A servo motor's front bearing sits in an aluminium end shield and must not move when the shaft is pushed in with 450 N. This part holds its outer ring from behind.

The ring is 62 mm outside and stands 0.08 to 0.2 mm proud of the shield's face, depending on its width. Only the ring may be touched: inside about 54 mm lie the bearing's seal and the parts that turn. The shield has four M4 threads on an 82 mm circle, at 45° to its sides.

The winding's ends, with their insulation, begin 4.5 mm behind the bearing. The rotor, 72 mm across, is already on the shaft when this part is fixed, so tools must pass beside it. It runs at up to 110 °C in dry air. Yearly need: 6,000.

The ring's height varies by 0.12 mm, so the holder should give a little and still clamp. A flat plate does this. The screws pull it toward the shield's face 10 mm outside the ring's edge, and it springs onto the ring at any height in the band. At 0.08 mm I estimate a grip of only about 400 N, so the 450 N push has to be tested there.

It is 2 mm DC01, pierced and blanked in a progressive die, then zinc plated. Plate and a low screw head of 2.2 mm come to 4.2 mm, inside the 4.5 mm to the winding's insulation.

The 54 mm bore leaves a 4 mm wide land on the ring and stays off the seal. The outside is 96 mm, which puts 4.7 mm of metal beyond each 4.5 mm hole.

A 7.6 mm screw head on the 82 mm circle reaches in to 37.2 mm radius. The rotor's is 36 mm, so the screws can be driven from behind, past it.

The model, in OpenSCAD:

```openscad
// Bearing retainer.

$fn = 96;

retainer_d = 96;
retainer_bore = 54;
retainer_t = 2;
retainer_circle = 82;
clearance_m4 = 4.5;

linear_extrude(retainer_t)
    difference() {
        circle(d = retainer_d, $fn = 192);
        circle(d = retainer_bore, $fn = 192);
        for (a = [45 : 90 : 315])
            rotate(a)
                translate([retainer_circle / 2, 0])
                    circle(d = clearance_m4);
    }
```
